- Joins the lower end of a frame post to a robot's base plate, so that the whole upper frame can be lifted off.
- Datum: the post's axis.
- Post: 20 × 20 mm mild steel tube, 2 mm wall, closed at its top by a welded plate.
- Base plate: 4 mm, with a 9 mm hole for M8, 25 mm from the axis. Only its underside can be reached once the frame stands on it.
- A panel's tab lies 14 mm to one side of the axis.
- Worst case, someone pushing the robot over: 120 N of pull up the post and 3.5 N m of bending at its foot.
- The frame is welded, then painted. 80 a year.

The bolt can only come from below, so the thread has to be in the foot. That sets the thickness: 8 mm of S235 gives M8 a full diameter of thread with no loose nut. I drill it 6.8 mm and tap it after welding, so heat can't pull the hole off its place.

The plate is 50 × 26 mm. It stands 3 mm proud of the tube on three sides, room for a fillet weld, and clears the panel's tab by 1 mm. The fourth side reaches 12 mm past the bolt.

The plate bends most at the bolt, where the pull adds 120 N × 25 mm = 3 N m to the 3.5. The hole leaves (26 − 8) × 8² / 6 = 192 mm³ there, so that is 34 MPa; S235 yields at 235. A 10 mm hole under the tube lets hot air out while the closed post is welded. The blank is laser cut, with the 10 mm hole but without the bolt's.

CAD program (CadQuery, mm):

```python
"""Post foot."""

import cadquery as cq

FOOT_T = 8
FOOT_ARM = 25

result = (
    cq.Workplane("XY")
    .box(FOOT_ARM + 25, 26, FOOT_T, centered=(False, True, False))
    .translate((-13, 0, 0))
    .edges("|Z")
    .fillet(3)
)

foot_top = cq.Workplane("XY", origin=(0, 0, FOOT_T))
result = result.cut(foot_top.center(FOOT_ARM, 0).circle(8 / 2).extrude(-FOOT_T))
result = result.cut(foot_top.circle(10 / 2).extrude(-FOOT_T))  # vents the post
```
